Inside the inner end of each tubular quadcopter arm, something must hold three loose metal sleeves upright for the clamping screws and keep wires off the sawn edge. Measured from the aircraft's centre, the tube begins at 38 mm; it is 28.5 × 18 mm outside with 4.5 mm corners, and 26.1 × 15.6 mm inside with 3.8 mm corners. The sleeves are 6 mm in diameter and 15.4 mm long, at 43 on the centre line and at 67.5, 4.5 to either side. Three 2.2 mm motor leads and four 0.8 mm light leads pass through to the body, and the part is threaded over them and pushed in last. Plates above and below, 18 mm apart, clamp the tube; the sleeves carry that load. The aircraft vibrates and crashes. We use 800 a year.

Since the sleeves carry the clamp, this part only locates and protects, and it can be soft. TPU presses into the tube without glue and does not cut the leads. With 800 needed a year it is injection moulded.

The body runs from 38 to 73 mm, past the outer sleeves, and is 0.05 mm a side over the tube's bore. A 0.6 mm chamfer leads it in. A 1.5 mm flange with the tube's own outline covers the sawn edge and stops the insert at its depth; it stays within the 18 mm between the plates.

Holes of 5.7 mm, above and below, grip each 6 mm sleeve. The hollow is 23.5 × 13 mm at its mouth and narrows by 0.4 mm a side so that the core draws. Beside the outer sleeves it leaves nearly 4 mm, enough for a 2.2 mm lead on each side. A slot 27 × 7 mm in each side saves material.

CAD program (CadQuery, mm):

```python
"""Root insert."""

import math
import cadquery as cq

ROOT_SCREWS = [(43, 0), (67.5, 4.5), (67.5, -4.5)]
ARM_W = 28.5
ARM_H = 18
ARM_CHAMFER = 4.5
ARM_ROOT = 38
ARM_WALL = 1.2
INSERT_GRIP, INSERT_LEAD, SLEEVE_SEAT = 0.05, 0.6, 5.7     # they press in the tube and on the sleeves
INSERT_WALL, WAY_TAPER, SIDE_SLOT_L = 1.3, 0.4, 20
INSERT_EDGE = 0.6
SIDE_WINDOW_H = 7
ROOT_FLANGE = 1.5
ROOT_INSERT_END = 73


def arm_section(inset=0.0):
    """The arm's eight-sided section, or that section set in all round."""
    w, h, c = ARM_W / 2 - inset, ARM_H / 2 - inset, ARM_CHAMFER - inset * (2 - math.sqrt(2))
    half = [(w - c, -h), (w, c - h), (w, h - c), (w - c, h)]
    return half + [(-y, -z) for y, z in half]


def cable_way(mouth, end):
    """An insert's hollow, which narrows from its mouth."""
    return (
        cq.Workplane("YZ", origin=(mouth, 0, 0))
        .polyline(arm_section(ARM_WALL + INSERT_WALL)).close()
        .workplane(offset=end - mouth)
        .polyline(arm_section(ARM_WALL + INSERT_WALL + WAY_TAPER)).close()
        .loft(ruled=True)
    )


flange = (
    cq.Workplane("YZ", origin=(ARM_ROOT, 0, 0))
    .polyline(arm_section()).close()
    .extrude(-ROOT_FLANGE)
)

# lightening slots
slots = (
    cq.Workplane("XZ")
    .center((ARM_ROOT + ROOT_INSERT_END) / 2, 0)
    .slot2D(SIDE_SLOT_L + SIDE_WINDOW_H, SIDE_WINDOW_H)
    .extrude(ARM_W, both=True)
)

screw_holes = (
    cq.Workplane("XY")
    .pushPoints(ROOT_SCREWS)
    .circle(SLEEVE_SEAT / 2)
    .extrude(ARM_H, both=True)
)

result = (
    cq.Workplane("YZ", origin=(ARM_ROOT, 0, 0))
    .polyline(arm_section(ARM_WALL - INSERT_GRIP)).close()
    .extrude(ROOT_INSERT_END - ARM_ROOT)
    .faces(">X").edges().chamfer(INSERT_LEAD)
    .union(flange)
    .faces("<X").edges().fillet(INSERT_EDGE)
    .cut(cable_way(ARM_ROOT - ROOT_FLANGE, ROOT_INSERT_END))
    .cut(slots)
    .cut(screw_holes)
)
```
